- Seats the bearings at the foot of a ball screw that lifts a warehouse robot's tray.
- Datum: top of an 8 mm deck, on the screw's axis.
- Deck: 38.5 mm bore and four 5.5 holes on a 58 circle. The housing is shifted to suit the screw, then tightened from below.
- Bearings: two angular contact, 12 x 28 x 8, stacked; their outer rings must be clamped.
- Cap: steel ring, 72 across and 4 thick, with M5 threads on the same 58 circle.
- Lock nut under the bearings: its 17 mm collar must reach their inner rings from below.
- Screw heads on the moving nut come down to 9 above the deck.
- Belt pulley begins 16 below the deck's underside.
- Thrust: 460 N down in use, 5000 N if the lift jams.
- 600 a year.

Sixteen millimetres of bearings and a 4 mm cap would never fit in the 9 mm above the deck, so the housing hangs through it. A 72 mm flange only 3.9 thick rests on top, and a 38 mm spigot carries the bearings down inside the deck. With the cap on, the stack ends 8 mm up.

The seat is 28 across and 15.9 deep. At full width the bearings stand 0.1 mm proud, so the cap grips their outer rings before it meets the flange. But each may be up to 0.12 mm narrower by normal tolerance, and the narrowest pair alone would lie 0.14 mm below the flange, unclamped. So each pair is measured against its seat, and 0.1 mm steel shim rings, 20 x 28, go in under the lower outer ring until the stack stands at least 0.05 mm proud. That takes two at most, and leaves no stack over 0.15 mm proud. Down there the seat keeps them central, and their bore clears the lock nut's collar by 1.5 mm all round. A seat shallow enough to do without shims would leave full-width pairs 0.3 mm proud, and the screws would bend the cap.

Thrust goes into a 3 mm lip below the bearings. Its bore is 23, which clears the lock nut's collar and the inner rings and leaves a ring of 200 mm²: 25 MPa at 5000 N. That is little for 6061-T6, which turns quickly from bar.

The spigot has 0.25 mm of room in the deck, for alignment. Four 5.5 holes let the screws run from below through deck and flange into the cap, so one set holds everything.

The part in CadQuery (millimetres):

```python
"""Screw housing. z = 0 is the floor under the robot; the deck's top lies at z = 162."""

import math
import cadquery as cq

CLEAR = {2.5: 2.9, 3: 3.4, 4: 4.5, 5: 5.5, 6: 6.6, 8: 9}  # clearance holes, ISO 273
LEAD_IN = 0.5


def polar(radius, degrees):
    return radius * math.cos(math.radians(degrees)), radius * math.sin(math.radians(degrees))


def circle(diameter, count, first=0):
    return [polar(diameter / 2, first + k * 360 / count) for k in range(count)]


TUB_TOP = 154
DECK_T = 8
DECK_TOP = TUB_TOP + DECK_T
SCREW_Z = 166
SCREW_BEARING = (12, 28, 8)  # a pair of 7001
HOUSING_D = 38
HOUSING_FLANGE = 72
HOUSING_SCREWS = circle(58, 4, 45)

HOUSING_TOP, HOUSING_FLOOR = SCREW_Z - 0.1, SCREW_Z - 2 * SCREW_BEARING[2]  # the cap clamps the outer rings; shims on the floor raise a narrow pair
HOUSING_LIP = 11.5
HOUSING = [(HOUSING_LIP, HOUSING_FLOOR - 3), (HOUSING_D / 2 - LEAD_IN, HOUSING_FLOOR - 3), (HOUSING_D / 2 - 0.01, HOUSING_FLOOR - 2.5), (HOUSING_D / 2 - 0.01, DECK_TOP),
           (HOUSING_FLANGE / 2, DECK_TOP), (HOUSING_FLANGE / 2, HOUSING_TOP), (SCREW_BEARING[1] / 2 + LEAD_IN, HOUSING_TOP),
           (SCREW_BEARING[1] / 2, HOUSING_TOP - LEAD_IN), (SCREW_BEARING[1] / 2, HOUSING_FLOOR), (HOUSING_LIP, HOUSING_FLOOR)]

housing = (
    cq.Workplane("XZ")
    .polyline(HOUSING)
    .close()
    .revolve(360, (0, 0, 0), (0, 1, 0))
    .copyWorkplane(cq.Workplane("XY", origin=(0, 0, HOUSING_TOP)))
    .pushPoints(HOUSING_SCREWS)
    .hole(CLEAR[5])
)

result = housing
```
